A muscle electrode worn in a prosthetic socket needs the half of its case that faces away from the skin. The other half ends in a rim of 23 x 58 mm with 6.5 mm corners. Measure from the centre of the circuit board's outer face, with x across, z along and depth outward. The rim lies 1 mm behind that face, and the socket's pocket leaves 8.5 mm outward from the rim. The board is 19.4 x 52 mm with its corners cut off by 2.5 mm, and has an 11 mm wide tab reaching the case's end at z = -29. Two M2 screws come through it from the skin side at (-6.3, 15) and (6.3, -14), reaching 4 mm deep. A three-pin header, 7.6 mm wide and 2.5 mm deep, starts at z = 25.5, and its pins at 2.54 mm pitch leave through the other end. A trimmer at (5, -21) must be reached with a screwdriver. The gain wheel turns in the other half, 0.5 mm behind the rim, and stands out through an opening in the side at negative x, from z = -6 to 8; it must turn freely. Sweat is constant; 30 a year.

As a shallow tray with posts, this could be moulded, but not for 30 a year, so it is sintered in PA12 with 1.5 mm walls. It is 7 mm deep from rim to face, inside the 8.5 mm available, and its outer edge is rounded by 2.2 mm so that it slides into the pocket.

Two 5.6 mm posts end exactly at the board's face and clamp the board when the screws are tightened. Each takes a brass heat-set insert in a hole 4.8 mm deep, which leaves 1.2 mm of closed face in front, so no screw shows and no sweat enters there.

The ends are notched: 11.6 mm wide for the board's tab, and 6.5 mm for the three pins, with a wider pocket behind for the header's body.

Over the trimmer is a 2.4 mm hole, flared to 4.2 mm to guide the screwdriver. The face also has a groove 11 mm long and 0.6 mm deep.

Closed dry, this half wouldn't keep sweat out: the trimmer's hole is open, the notches leave 0.8 mm in front of the tab and 1 mm behind the header, and the rim is a bare butt joint. So the case is closed on a bead of neutral-cure silicone round the rim, which also fills both notches flush with the ends. What squeezes out is wiped off, so that the case still slides into the pocket. The 2.4 mm hole is stopped with a dab of the same, flush in its flare, picked out and renewed whenever the trimmer is set. The bead stops 2 mm short of the gain wheel's opening at either end, or it would glue the wheel.

Sweat can still enter there, and through a slot of 7 x 1.2 mm in the other half's side, which that half's designer is asked to close. The board's designer is asked for a conformal coating, put on before the board goes in, with its pins, contact pads, trimmer and wheel masked. The wheel's own track stays exposed: the wheel must stand out and turn freely, so nothing in this half can seal it. Whether to look for a sealed control or to renew the wheel when it fails is for the lead engineer to choose.

The part in CadQuery (millimetres):

```python
"""Module lid. The origin is the centre of the board's outer face; outward, away from the skin, is -y.

Silicone seals the rim, except at the gain wheel, and fills both notches and the trimmer's hole."""

import cadquery as cq

LEAD_IN, FIT = 0.3, 0.3  # FIT: the room between a printed face and its neighbour
M2 = 2
INSERT_HOLE = 4.8
POST_D = 5.6
MODULE_SIZE, MODULE_R, MODULE_EDGE, MODULE_WALL, MODULE_SEAM = (23, 12, 58), 6.5, 2.2, 1.5, 1
MODULE_HOLE = (5, -21, 2.4, 4.2)
MODULE_SLOT = (-0.5, -11, 11, 1.1)
SENSOR_T = 1
SENSOR_TAB = 11
MODULE_SCREWS = [(-6.3, 15), (6.3, -14)]
HEADER_Z = 24
HEADER_PITCH = 2.54


def slab(x, y, z):
    """A box between two x, two y and two z."""
    size = (max(x) - min(x), max(y) - min(y), max(z) - min(z))
    return cq.Workplane("XY").box(*size, centered=False).translate((min(x), min(y), min(z)))


def both(size):
    return -size / 2, size / 2


def module_front():
    """The hollow case in front of its seam."""
    width, thick, length = MODULE_SIZE
    depth = thick / 2 + MODULE_SEAM
    seam = cq.Workplane("XZ", origin=(0, MODULE_SEAM, 0))
    case = seam.rect(width, length).extrude(depth).edges("|Y").fillet(MODULE_R)
    case = case.faces("<Y").edges().fillet(MODULE_EDGE)
    cavity = (
        seam.rect(width - 2 * MODULE_WALL, length - 2 * MODULE_WALL)
        .extrude(depth - MODULE_WALL)
        .edges("|Y")
        .fillet(MODULE_R - MODULE_WALL)
    )
    return case.cut(cavity)


face, end, board = -MODULE_SIZE[1] / 2, MODULE_SIZE[2] / 2, MODULE_SEAM - SENSOR_T
x, z, d, flare = MODULE_HOLE
outside = cq.Workplane("XZ", origin=(0, face, 0))

lid = (
    module_front()
    # posts with their insert holes
    .copyWorkplane(cq.Workplane("XZ", origin=(0, board, 0)))
    .pushPoints(MODULE_SCREWS)
    .circle(POST_D / 2)
    .extrude(board - face - 1)
    .copyWorkplane(cq.Workplane("ZX", origin=(0, board, 0)))
    .pushPoints([(sz, sx) for sx, sz in MODULE_SCREWS])
    .cskHole(M2 + 1, M2 + 1 + 2 * LEAD_IN, 90, depth=INSERT_HOLE)
    # flared hole and shallow slot in the outer face
    .copyWorkplane(outside)
    .pushPoints([(x, z)])
    .cskHole(d, flare, 90)
    .copyWorkplane(outside)
    .pushPoints([MODULE_SLOT[:2]])
    .slot2D(*MODULE_SLOT[2:])
    .cutBlind(-0.6)
    # notches for the sensor's tab and the header
    .cut(slab(both(SENSOR_TAB + 2 * FIT), (board - 0.8, MODULE_SEAM), (-end, 2 - end)))
    .cut(slab(both(2 * HEADER_PITCH + 1.4), (board - 2, MODULE_SEAM), (end - 2, end)))
    .cut(slab(both(3 * HEADER_PITCH + 2 * FIT), (board - HEADER_PITCH - FIT, MODULE_SEAM), (HEADER_Z, end - 0.8)))
)

result = lid
```
